- Draws cooling air through a drone's outrunner motor; turns with it at up to 2,500 rpm.
- Half the motors turn clockwise and half anticlockwise, and half hang upside down; one part must suit all.
- Datum: the motor's axis and the top face of its bell, 126 mm across.
- Air comes up through eight 19 mm windows in the bell, on a 38 mm radius.
- Four posts, 11 mm across, stand on the bell at (±13, ±15) round a 32 mm hub; all rise 11 mm. A flat blade plate is screwed down on them and covers the middle.
- No screws are available for the fan.
- Rain, spray and wash water must run off.
- 240,000 a year.

With no screws to spare, the fan is trapped: its vanes stand on the bell, and a lip round its bore reaches the blade plate 11 mm above. The 51.6 mm bore fits round the four posts, whose outer edges lie on a 50.7 mm circle. Two inward keys reach between the posts and carry the fan round.

Twenty straight radial vanes pump equally well in either sense, so one mould serves all motors. They start at 46 mm radius, near the outer edge of the windows, and throw the air out under a 128 mm disc. They are 7.8 mm deep and 1.6 mm thick at the root, with draft.

Spin stress is slight: 1,360 × 16.8² = 0.4 MPa at the rim. Glass-filled nylon is injection moulded at 2.2 mm disc thickness. The disc has no drain holes: four of 3 mm at 42 mm radius, in line with the bell's windows, would lie straight over them, as they reach from 28.5 to 47.5 mm, and on an upright motor would let water into the windings. The disc has no rim and the vanes' channels are open at its edge, so water leaves the disc there either way up, and the spin throws off what stays. The bore does not drain at rest on a hanging motor: it is a cup 3.2 mm deep with the blade plate for its floor, and keeps about 2.6 ml until the motor turns. A notch in the lip would drain it, but would let water into an upright motor. At full speed 262² × 0.0258 = 1,770 m/s², 180 times gravity, throws out all but a film.

The model, in FreeCAD:

```python
"""Motor fan. Trapped under the blade plate, and driven by two keys between the bell's posts. The bell's top face is at z = 105."""

import math
import FreeCAD as App
import Part
from FreeCAD import Vector

DRAFT = 1
FAN_D, BELL_TOP, FAN_TOP, HUB_TOP = 128, 105, 115, 116


def tan(degrees):
    return math.tan(math.radians(degrees))


def oblong(x0, x1, y0, y1, z, r=0):
    """The rectangle's wire at height z, with corners of radius r."""
    if not r:
        return Part.makePolygon([Vector(x0, y0, z), Vector(x1, y0, z), Vector(x1, y1, z), Vector(x0, y1, z), Vector(x0, y0, z)])
    centres = [(x0 + r, y0 + r, 180), (x1 - r, y0 + r, 270), (x1 - r, y1 - r, 0), (x0 + r, y1 - r, 90)]
    turns = []
    for x, y, start in centres:
        angles = [math.radians(start + a) for a in (0, 45, 90)]
        turns.append([Vector(x + r * math.cos(a), y + r * math.sin(a), z) for a in angles])
    edges = []
    for corner, following in zip(turns, turns[1:] + turns[:1]):
        edges.append(Part.Arc(*corner).toShape())
        edges.append(Part.LineSegment(corner[-1], following[0]).toShape())
    return Part.Wire(edges)


def prism(x0, x1, y0, y1, z0, z1, r=0):
    """The outline at z0 drawn to z1 with draft."""
    d = abs(z1 - z0) * tan(DRAFT)
    start = oblong(x0, x1, y0, y1, z0, r)
    end = oblong(x0 + d, x1 - d, y0 + d, y1 - d, z1, r - d if r else 0)
    return Part.makeLoft([start, end], True, True)


def spun(profile):
    """The profile (radius, z) turned about z."""
    points = [Vector(x, 0, z) for x, z in profile]
    face = Part.Face(Part.makePolygon(points + points[:1]))
    return face.revolve(Vector(0, 0, 0), Vector(0, 0, 1), 360)


def around(solid, count):
    return [solid.rotated(Vector(0, 0, 0), Vector(0, 0, 1), 360 * k / count) for k in range(count)]


r, under = FAN_D / 2, FAN_TOP - 2.2
fan = spun([(25.8, under), (r, under), (r - 0.1, FAN_TOP), (28.4, FAN_TOP), (28.2, HUB_TOP), (26, HUB_TOP)])
rim = [e for e in fan.Edges if e.Length > 6 * r and e.CenterOfMass.z > FAN_TOP - 0.01]
fan = fan.makeFillet(0.8, rim)
blades = around(prism(46, r - 1.5, -0.8, 0.8, under, BELL_TOP), 20)
keys = around(prism(17, 27, -9.4, 9.4, under, FAN_TOP - 0.2, 1), 2)

result = fan.multiFuse(blades + keys).removeSplitter()
Part.show(result)
```
